At the rear of a ducted quadcopter, a flat part must join the tops of two ducts to two tail posts, which carry the antennas. All positions are from the craft's centre, with y to the rear.

- Duct screws, M2: x ±11.7, y 29.1 and 52.6.
- Post screws, M2: x ±8.45, y 70.2.
- Air inlets of 34.9 mm radius, centred on x ±47.3, y 40.8, which it may not cover.
- A battery plate rests on its front end and is held by the screws at y 29.1.
- Lengthwise force at full lift: 7 N.
- Crash strength matters more than flight strength, but carbon-fibre laminate is not available.
- Yearly need: 3,000.

Two pairs of screws sit beside the inlets and one pair behind them, so the plate is a narrow strip with ears. I chose 1.5 mm phenolic laminate, routed to shape, but that is the wrong sheet for crashes. Glass-epoxy laminate (FR4) needs no carbon either, and is over twice as strong and several times as tough. The material must change to 1.5 mm FR4 before the plate is made; the outline stays.

The waist between the inlets is 13 mm wide. I cut no windows in it: 13 x 1.5 = 19.5 mm² carries the 7 N at under 0.4 MPa, and the rest is reserve for crashes. The ears have a radius of 2.3 mm, which puts their edge 35.2 mm from the rotor axis, 0.3 mm outside the inlet.

In front the plate runs on to y 25, past the first screws, as a seat for the battery plate. At the rear it ends 2.6 mm behind the post screws, with a round notch between them.

CAD program (CadQuery, mm):

```python
"""Tail plate."""

import math
import cadquery as cq

WHEELBASE, DIAGONAL_ANGLE = 125, 40.8
ROTOR_X = WHEELBASE / 2 * math.cos(math.radians(DIAGONAL_ANGLE))
ROTOR_Y = WHEELBASE / 2 * math.sin(math.radians(DIAGONAL_ANGLE))
LADDER_AIM = 41.7  # the duct's screws are measured from a line that points inward from its axis, this far from the x axis
PLATE = 1.5
M2_CLEAR = 2.2
SCREW_R = 37.5
INNER_BOSS = 23.4
OUTER_BOSS = 60


def polar(r, angle, centre=(0, 0)):
    return (centre[0] + r * math.cos(math.radians(angle)), centre[1] + r * math.sin(math.radians(angle)))


def flange_screw(angle):
    """Where a flange screw of the duct at +x, +y stands."""
    return polar(SCREW_R, 180 + LADDER_AIM + angle, (ROTOR_X, ROTOR_Y))


def both_sides(*points):
    return [(side * x, y) for x, y in points for side in (1, -1)]


MID_SCREW, END_SCREW = flange_screw(-INNER_BOSS), flange_screw(-OUTER_BOSS)
TAIL_SCREW = (8.45, 70.2)
EAR = 2.3
TAIL_NOTCH = (0, 71, -4.5)
TAIL = [(12.4, 57.6, -2.5), (13, 63.3, -3), (8.6, 67.6, 3), (9.1, 70.3, 2.5), (6.6, 70.8, 2), TAIL_NOTCH]
TAIL_WAIST_X = 6.5
WAIST_R = 25
WAIST_CORNER = 2.5
WAIST_HALF = 6.5
LAP = (7, 27.5, 2.5)  # the end that lies under the battery plate


def chain(circles):
    """The outline around a chain of circles and their tangents, given anticlockwise."""
    tangents = []
    for (x0, y0, r0), (x1, y1, r1) in zip(circles, circles[1:] + circles[:1]):
        outward = math.degrees(math.atan2(y1 - y0, x1 - x0) - math.acos((r0 - r1) / math.hypot(x1 - x0, y1 - y0)))
        tangents.append((polar(r0, outward, (x0, y0)), polar(r1, outward, (x1, y1))))
    outline = cq.Workplane("XY").moveTo(*tangents[0][0])
    for (_, end), (onward, _) in zip(tangents, tangents[1:] + tangents[:1]):
        outline = outline.lineTo(*end)
        if math.dist(end, onward) > 1e-6:
            outline = outline.tangentArcPoint(onward, relative=False)
    return outline.close()


def mirrored(half):
    """A whole outline from its half at +x."""
    return half + [(-x, *rest) for x, *rest in reversed(half) if x]


def waist(x):
    """The stretch beside a rear duct, from one screw's ear to the next."""
    inset = x + WAIST_CORNER + 0.55
    return [(*MID_SCREW, EAR), (inset, ROTOR_Y - WAIST_HALF, -WAIST_CORNER), (x + WAIST_R, ROTOR_Y, -WAIST_R), (inset, ROTOR_Y + WAIST_HALF, -WAIST_CORNER), (*END_SCREW, EAR)]


half = [LAP] + waist(TAIL_WAIST_X) + TAIL
holes = both_sides(MID_SCREW, END_SCREW, TAIL_SCREW)

result = chain(mirrored(half)).pushPoints(holes).circle(M2_CLEAR / 2).extrude(PLATE)
```
